- Ties two rods to a corner of a robot's tool plate: a lower rod, and a levelling rod above it. Datum: lower rod's pin axis and middle plane; x outward, y up.
- Levelling rod's pin at (-23, 47), same middle plane.
- Both eyes are 14 mm thick, reach 12 mm (lower rod) and 13 mm (levelling rod) round their pins and, with a spacer, bear on a face 7.5 mm from the middle. Both pins are 10 mm, with 13.8 x 2 mm heads that bear at 12 mm. The lower pin's 16 mm cap slides in a support opposite.
- Plate: top at y -14, edge at x 11. M5 screws from below at x -18.5 (±7 off the middle), -55.5 and -75.5; 4 mm dowels, 3.5 mm proud, at x -26.5, ±9.
- Loads: lower rod 0.6 kN, 1.4 at a stop; levelling rod 670 N.
- 80 a year.

The upper rod pulls 61 mm above the plate, so up to 670 N x 61 mm = 41 Nm tries to tip the lug. I give it a base 98 mm long, with two M5 screws far out on the toe besides the two near the fork.

The lower pivot is a 15 mm slot between two cheeks, one bored 10 mm for the pin and one 16 mm for the sliding cap. Above y 32 I mill away everything but one cheek, 6.5 mm thick, so the levelling rod's eye can be laid against it from the side. Its load acts about 11 mm off that cheek's middle. On 22 mm of width this gives about 50 MPa, which is light for 7075.

A window lightens the web between the pivots and the toe. One dowel gets a round hole and the other a slot pointing at it.

The part in CadQuery (millimetres):

```python
"""Tall lug."""

import math
import cadquery as cq

WRIST_X = 97.5
LONG_PIN = (-172, 47)  # the levelling rod's pin, 172 inward and 47 up from the lower rod's pin at the plate's opposite edge, which is 2 x WRIST_X away
PITCH = {5: 0.8, 6: 1, 8: 1.25, 10: 1.5, 16: 2}
TAP_DRILL = {5: 4.2, 6: 5, 8: 6.8, 10: 8.5, 16: 14}
LEAD = 0.4  # lead-in of threads and dowel holes
EDGE = 1
DOWEL_SLOT = 1  # of a pair of dowels, the first stands in a slot that is H7 wide and so much longer
EYE_BEARING = (10, 19, 5)
PIN_D = EYE_BEARING[0]
PAIR = EYE_BEARING[2]
SPACER_L = 2.5
FORK = PAIR + SPACER_L
LUG_R = 11
LUG_BASE = 14
LUG_HALF, LUG_SLOT = 14, 13.5
LUG_SCREWS, TALL_LUG_SCREWS = [(18.5, -7), (18.5, 7)], [(55.5, 0), (75.5, 0)]  # each inward from the lower rod's pin, and off the middle plane
LUG_DOWELS, LUG_DOWEL, LUG_DOWEL_L = [(26.5, -9), (26.5, 9)], 4, 8
LUG_THREAD = 8.8
TALL_PIN = (-2 * WRIST_X - LONG_PIN[0], LONG_PIN[1])
TALL_TOE, TALL_STEP = 87, 32
TALL_WINDOW = [(-35, 20, 6), (-40, 16, 6), (-44, 2, 6), (-36, 2, 6)]
FLUSH_D = 14
FLUSH_HEAD = 2
CAP_D = 16


def belt(wheels):
    """The outline that a taut belt takes, anticlockwise, round wheels (x, y, r). A negative r is a hollow, and 0 a corner."""
    runs = []
    for (x0, y0, r0), (x1, y1, r1) in zip(wheels, wheels[1:] + wheels[:1]):
        length = math.hypot(x1 - x0, y1 - y0)
        out = math.atan2(y1 - y0, x1 - x0) - math.acos((r0 - r1) / length)
        u, v = math.cos(out), math.sin(out)
        runs.append(((x0 + r0 * u, y0 + r0 * v), (x1 + r1 * u, y1 + r1 * v)))
    shape = cq.Workplane("XY").moveTo(*runs[0][0])
    for (_, end), (following, _) in zip(runs, runs[1:] + runs[:1]):
        shape = shape.lineTo(*end)
        if math.dist(end, following) > 1e-6:
            shape = shape.tangentArcPoint(following, relative=False)
    return shape.close()


def tall_lug_outline():
    return belt([(-TALL_TOE, -LUG_BASE, 0), (LUG_R, -LUG_BASE, 0), (0, 0, LUG_R), (TALL_PIN[0] + LUG_R + 6.5, LUG_R + 6.5, -6.5), (*TALL_PIN, LUG_R), (4 - TALL_TOE, -10, 4)])


def lug_base(places):
    """Points on the base, whose workplane has x along x and y along z."""
    return [(-x, w) for x, w in places]


# The fork about the lower rod's pin; the solid part lies toward -x, and the pins' heads toward -z
side = [(-LUG_SLOT, FORK), (LUG_R - EDGE, FORK), (LUG_R + EDGE, FORK + 2 * EDGE)]
slot = (
    cq.Workplane("XZ")
    .polyline([(x, -z) for x, z in side] + side[::-1])
    .close()
    .extrude(TALL_TOE, both=True)
)
window = belt(TALL_WINDOW).extrude(LUG_HALF, both=True)
step = cq.Workplane("XY", origin=(0, TALL_STEP, -FORK)).box(
    2 * TALL_TOE, TALL_TOE, TALL_TOE, centered=(True, False, False)
)
lug = tall_lug_outline().extrude(LUG_HALF, both=True).cut(slot).cut(window).cut(step)

# The cap's hole, with a lead-in
lug = (
    lug.copyWorkplane(cq.Workplane("XY", origin=(0, 0, LUG_HALF)))
    .pushPoints([(0, 0)])
    .cskHole(CAP_D, CAP_D + 2 * LEAD, 90, LUG_HALF)
)

# The holes in the cheek that take the pins' heads
cheek = cq.Workplane(cq.Plane((0, 0, -LUG_HALF), (1, 0, 0), (0, 0, -1)))
lug = (
    lug.copyWorkplane(cheek)
    .pushPoints([(0, 0), (TALL_PIN[0], -TALL_PIN[1])])
    .cboreHole(PIN_D, FLUSH_D, FLUSH_HEAD, LUG_HALF)
)

# Threads in the base; the last one is drilled through
screws = lug_base(LUG_SCREWS + TALL_LUG_SCREWS)
lug = (
    lug.copyWorkplane(cq.Workplane("XZ", origin=(0, -LUG_BASE, 0)))
    .pushPoints(screws)
    .cskHole(5, 5 + 2 * LEAD, 90, LUG_THREAD)
    .pushPoints(screws)
    .hole(TAP_DRILL[5], LUG_THREAD + 2 * PITCH[5])
    .pushPoints(screws[-1:])
    .hole(TAP_DRILL[5])
)

# For two dowels: the round hole places the piece, and the slot only keeps it from turning
dowels = lug_base(LUG_DOWELS)
lug = (
    lug.pushPoints(dowels[:1])
    .slot2D(DOWEL_SLOT + LUG_DOWEL, LUG_DOWEL, 90)
    .cutBlind(-LUG_DOWEL_L / 2)
    .pushPoints(dowels[:1])
    .slot2D(DOWEL_SLOT + LUG_DOWEL + 2 * LEAD, LUG_DOWEL + 2 * LEAD, 90)
    .cutBlind(-LEAD, taper=45)
    .pushPoints(dowels[1:])
    .cskHole(LUG_DOWEL, LUG_DOWEL + 2 * LEAD, 90, LUG_DOWEL_L / 2)
    .pushPoints(dowels[1:])
    .hole(LUG_DOWEL - 0.2, LUG_DOWEL_L / 2 + 1)
)

result = lug
```
